- Upright at the back of a small robot's foot, through which the ankle servo carries and rolls the foot.
- Datum: the ankle axis; x outward, z up.
- Sole: top face at z −15, 2.7 mm thick, reaching from x −10 to x 30.
- Servo shaft: 4.8 mm across, coming from the front. The foot must go on and off it from below, without moving the servo.
- Horn: pushed onto the shaft from the rear afterwards. Its hub is 6.9 mm across and must sit in this plate; its arm lies against the rear face.
- A ring glued to the rear face keys the arm.
- Loads: 2.8 N of robot weight on one foot, shared with a front pivot; 0.18 N·m about the axis when blocked.
- One for each foot, left and right: 1,000 a year, used indoors.

The foot has to pass a shaft that is already in place, yet hold the hub afterwards. A 7.1 mm hole seats the 6.9 mm hub, and a slot 5.3 mm wide runs from it to the top edge. The 4.8 mm shaft passes the slot; the hub cannot.

The plate is 29 × 25 mm, laser-cut from 2.7 mm MDF. It starts at the sole's inner edge, and its upper outer corner is cut off by 15 mm. At least 6.3 mm of wood stays between the hub's hole and the outer edges, apart from the slot. Beside the slot, the outer side narrows to 1.35 mm at the top edge.

Five fingers, 2.6 mm wide and one sheet deep, are glued into the sole. The outer two are 21.6 mm apart. If they alone took the blocked torque, each would carry 0.18 N·m / 21.6 mm = 8.3 N, or 1.2 MPa.

The plate is flat and has no marked face, so it is turned over for the other foot.

The part in FreeCAD (millimetres):

```python
"""Rear ankle plate, drawn flat: from the ankle axis X runs outward and Y up (the brief's z), and the sheet's thickness is along Z."""

import FreeCAD as App
import Part
from FreeCAD import Vector
import math

T = 2.7  # thin MDF, a stock size in Korea; set to each batch of sheet, as the laser's kerf is
LEG_FINGER = T
GLUE_PLAY = 0.1  # comes off the width of each finger
BORE_PLAY = 0.5  # on the diameter of a bush or shaft in a cut hole
SPLINE_D = 4.8
SEAT_PLAY = 0.1  # a side, round a bought part in its cut-out
HUB_D = 6.9
PLATE_W, PLATE_H, PLATE_CORNER, PLATE_FINGERS = 29, 25, 15, 5
ANKLE_IN, ANKLE_UP = 10, 15  # the axis, from the foot's inner edge and above the sole
SHAFT_WAY = SPLINE_D + BORE_PLAY  # through plate and ring: with the horn and the pivot out, the foot drops off the servo's shaft


def fingers(middles, count, width, depth=T):
    """Rows of fingers, one sheet deep unless another depth is given."""
    boxes = []
    for x, y in middles:
        for i in range(count):
            middle = x + (i - (count - 1) / 2) * 2 * width
            corner = Vector(middle - (width - GLUE_PLAY) / 2, y - depth / 2, 0)
            boxes.append(Part.makeBox(width - GLUE_PLAY, depth, T, corner))
    return boxes


PLATE_ROW = PLATE_W / 2 - ANKLE_IN


def ankle_plate():
    left, right, top = -ANKLE_IN, PLATE_W - ANKLE_IN, PLATE_H - ANKLE_UP
    outline = Part.makePolygon([
        Vector(left, -ANKLE_UP, 0),
        Vector(right, -ANKLE_UP, 0),
        Vector(right, top - PLATE_CORNER, 0),
        Vector(right - PLATE_CORNER, top, 0),
        Vector(left, top, 0),
        Vector(left, -ANKLE_UP, 0),
    ])
    body = Part.Face(outline).extrude(Vector(0, 0, T))
    row = fingers([(PLATE_ROW, -ANKLE_UP - T / 2)], PLATE_FINGERS, LEG_FINGER)
    return body.multiFuse(row).removeSplitter()


def hub_seat():
    """Takes the horn's hub, and lets the bare shaft in from above"""
    radius = HUB_D / 2 + SEAT_PLAY
    half = SHAFT_WAY / 2
    mouth = math.sqrt(radius**2 - half**2)
    hub = Part.Arc(Vector(-half, mouth, 0), Vector(0, -radius, 0), Vector(half, mouth, 0)).toShape()
    way = Part.makePolygon([
        Vector(half, mouth, 0),
        Vector(half, PLATE_H, 0),
        Vector(-half, PLATE_H, 0),
        Vector(-half, mouth, 0),
    ])
    return Part.Face(Part.Wire([hub] + way.Edges)).extrude(Vector(0, 0, T))


plate = ankle_plate().cut(hub_seat()).removeSplitter()

result = plate
Part.show(result)
```
